Closes the back of a small rover's body against abrasive dust and carries its outside fittings.

- Datum: centre of the body; x along it, y backward, z up.
- Body outline: 64 deep, 48 high, corners 12.5 × 45°. The roof and floor panels end at y = 18.9.
- Seats: on each end wall, a land from x = 50.5 to 54.5, 2 mm inside that outline. M2 threads at x = ±51.5, square to the facets: two on the rear facet at z = ±6.5, and two on each sloping facet, 11.5 apart about its middle.
- Dust seal: a frame of self-adhesive silicone sponge, 1.5 thick, stuck inside the cover and on its front rim. Rebates in the end walls' rings, from x = 48.5 to 50.5, and in the edges of the roof and floor panels squeeze it to 1 mm.
- Fittings: toggle switch (5 mm bush, 7 mm nut), charge socket (8 mm neck, 10 mm nut), antenna socket (6.35 mm thread, flat 2.7 from its axis, 8 mm nut), 8 mm vent membrane.
- A battery tray fills x = ±36 behind the cover; the end walls' rings begin at x = ±48.5.
- The charge nut is tightened with a box spanner.
- Yearly need: 10.

Twelve screws pull this cover onto lands with sharp creases, from three directions. A bent sheet has a radius inside each crease and would ride on the land's edge. So it is milled from 6061-T6, with flat facets 2 mm thick and sharp creases inside and out.

It is 108.8 mm long, which leaves 0.1 mm to each end wall's rim. It reaches forward to y = 19, just past the creases, and meets the roof and floor panels there. The M2 holes are countersunk, so no heads stand out.

The fittings go into the two free bays beside the battery tray, at x = ±42. The charge socket sits alone at one end, so a box spanner fits round its nut. Switch and antenna share the other end, 11 mm apart in height, which clears both nuts. The antenna's hole has a flat 2.8 mm from its axis, so the socket can't turn while its nut is tightened. A 3 mm hole in the middle breathes through the vent membrane.

CAD program (OpenSCAD, mm):

```openscad
/* Rear cover, with holes for the fittings.

z = 0 is the front rim, at the brief's y = 19, and z runs backward; y is the brief's z, and x runs against the brief's x. */

$fn = 96;

BODY_L = 114;
BODY_D = 64;
BODY_H = 48;
BODY_CORNER = 12.5;
FLANGE_T = 2.5;  // rim of the end plate
SEAM_GAP = 0.1;
PANEL_L = BODY_L - 2 * (FLANGE_T + SEAM_GAP);
SEAM_Y = 19;  // the cover meets the roof and floor panels just ahead of its creases
COVER_T = 2;
COVER_H = BODY_D / 2 - SEAM_Y;
COVER_SCREW_X = 51.5;
FRONT_SCREW_PITCH = 13;
CORNER_SCREW_PITCH = 11.5;
M2_CLEAR = 2.2;
M2_SINK = 4.5;
SWITCH_PLACE = [42, -4.6, 5.2];
CHARGE_PLACE = [-42, 0, 8.2];  // alone at its end, so that a box spanner fits its nut
ANTENNA_PLACE = [42, 6.4, 6.5];  // SMA bulkhead, 1/4-36
VENT_PLACE = [0, 0, 3];
SMA_HOLE_FLAT = 2.8;
eps = 0.01;

// Leg of the body's corner facet on an outline that lies so deep under the skin.
function inset_corner(depth) = BODY_CORNER - depth * (2 - sqrt(2));

// The body's section, so deep under the skin.
module octagon(depth = 0) {
    x = BODY_D / 2 - depth;
    y = BODY_H / 2 - depth;
    c = inset_corner(depth);
    polygon([
        [x, c - y], [x, y - c], [x - c, y], [c - x, y],
        [-x, y - c], [-x, c - y], [c - x, -y], [x - c, -y]
    ]);
}

// A circle with one flat, on its +x side.
module d_shape(diameter, flat) {
    difference() {
        circle(d = diameter);
        translate([flat, -diameter / 2]) square(diameter);
    }
}

// The six screws at one end of a cover: height over the middle of the body, distance out from it, tilt of the facet.
module facet_screws() {
    for (side = [-1, 1]) {
        translate([0, side * FRONT_SCREW_PITCH / 2, BODY_D / 2]) children();
        for (way = [-1, 1]) {
            shift = way * CORNER_SCREW_PITCH / 2 * cos(45);
            up = side * ((BODY_H - BODY_CORNER) / 2 + shift);
            out = (BODY_D - BODY_CORNER) / 2 - shift;
            translate([0, up, out]) rotate([-side * 45, 0, 0]) children();
        }
    }
}

// Countersunk M2 hole, down from z = 0.
module screw_hole() {
    rotate_extrude()
        polygon([
            [0, -COVER_T - 1],
            [M2_CLEAR / 2, -COVER_T - 1],
            [M2_CLEAR / 2, -(M2_SINK - M2_CLEAR) / 2],
            [M2_SINK / 2 + eps, eps],
            [0, eps]
        ]);
}

// Three facets, with the rim on z = 0 and the outer face up.
module cover_blank() {
    difference() {
        rotate([90, 0, 90])
            linear_extrude(height = PANEL_L, center = true)
                intersection() {
                    translate([0, -SEAM_Y]) rotate(90) difference() {
                        octagon();
                        octagon(COVER_T);
                    }
                    translate([-BODY_H / 2 - 1, 0]) square([BODY_H + 2, COVER_H + 1]);
                }
        for (side = [-1, 1])
            translate([side * COVER_SCREW_X, 0, -SEAM_Y]) facet_screws() screw_hole();
    }
}

module antenna_hole() {
    translate([ANTENNA_PLACE[0], ANTENNA_PLACE[1]]) d_shape(ANTENNA_PLACE[2], SMA_HOLE_FLAT);
}

difference() {
    cover_blank();
    translate([0, 0, COVER_H - COVER_T - eps])
        linear_extrude(height = COVER_T + 2 * eps) {
            for (place = [SWITCH_PLACE, CHARGE_PLACE, VENT_PLACE])
                translate([place[0], place[1]]) circle(d = place[2]);
            antenna_hole();
        }
}
```
